A plastic reject pipe, 60.3 mm outside, passes down through a 61 mm hole in a steel table. Something has to hold it there, upright and at a set height.

The pipe with its elbow and lower length weighs about 8 N and hangs to one side, pulling with some 0.4 N m. It gets the odd knock when bins are changed. The table offers two M6 threads, 30 mm from the pipe's axis in both x and y, on opposite corners. The pipe must be adjustable for height without unbolting the holder. The table's top is free within 60 mm of the axis. The hall is dry. We need a single piece a year.

The pipe must slide for adjustment and then stay put, so I use a bored block with one clamping screw from the side.

The block is 80 × 80 × 15 mm aluminium with 8 mm corner radii. Its 60.5 mm bore leaves 0.2 mm of play on the pipe. Together with the table's own hole it keeps the pipe upright, so the small side pull needs no taller collar.

Two 6.6 mm holes on the diagonal match the table's threads. There the square has the most metal: almost 9 mm remains between hole and bore. An M6 thread enters the middle of one side, where the wall is 9.75 mm thick, and its set screw presses on the pipe. Slackening that one screw lets the pipe slide.

Milling from plate gives outline and bore in one clamping, and suits a single piece.

The model, in CadQuery:

```python
"""Pipe collar."""

import cadquery as cq

CLEAR = {3: 3.4, 4: 4.5, 5: 5.5, 6: 6.6, 8: 9, 10: 11, 12: 13.5, 16: 17.5}
PIPE_D = 60.3
COLLAR, COLLAR_T, COLLAR_BOLTS = 80, 15, 30

COLLAR_SCREWS = [(COLLAR_BOLTS, COLLAR_BOLTS), (-COLLAR_BOLTS, -COLLAR_BOLTS)]

part = (
    cq.Workplane("XY")
    .box(COLLAR, COLLAR, COLLAR_T, centered=(True, True, False))
    .edges("|Z")
    .fillet(8)
    .faces(">Z")
    .workplane(origin=(0, 0, COLLAR_T))
    .hole(PIPE_D + 0.2)
    .pushPoints(COLLAR_SCREWS)
    .hole(CLEAR[6])
)

side_hole = cq.Workplane("YZ", origin=(COLLAR / 2, 0, COLLAR_T / 2)).circle(6 / 2).extrude(-12)

result = part.cut(side_hole)
```
